- Needed: 600 a year, to shut an unused opening in the side wall of a machine's cover.
- The wall is a flat, upright, painted steel sheet, 1.9 mm thick. The opening is 110 mm wide and 120 mm high, with corner radii of 4 mm.
- Inside, the wall is flat and free for 50 mm all round the opening. Nothing may stand out from its outer face.
- The end of a moving gantry passes 138 mm behind the wall's inner face, so no hand may get through.
- The cover carries its own weight and an occasional push by hand. It stays shut in service.
- Factory hall, 10 to 35 °C, with some shaking from the gantries.

A hand could pass through a hole of 110 x 120 mm and reach the gantry, so the whole opening is closed with a plain plate. It lies on the inside of the wall, because nothing may stand out on the outside.

The plate is DC01 steel, 1.9 mm thick, laser cut and powder coated. It measures 134 x 144 mm and so overlaps the opening by 12 mm on every side. This rim is glued to the wall, which saves holes and screw heads in a visible face. The glued area is 134 x 144 - 110 x 120 = 6,096 mm², for a plate of only 0.29 kg.

The corners have a radius of 4 mm. There are no bends and no holes.

The model, in CadQuery:

```python
"""Port cover. Shuts the wall's port from inside."""

import cadquery as cq

T = 1.9
WIDTH = 1300
LINING = WIDTH / 2 - T
WALL_PORT = ((-690, -580), (1240, 1360))

(y0, y1), (z0, z1) = WALL_PORT

cover = (
    cq.Workplane("YZ", origin=(-LINING, (y0 + y1) / 2, (z0 + z1) / 2))
    .rect(y1 - y0 + 2 * 12, z1 - z0 + 2 * 12)
    .extrude(T)
    .edges("|X")
    .fillet(4)
)

result = cover
```
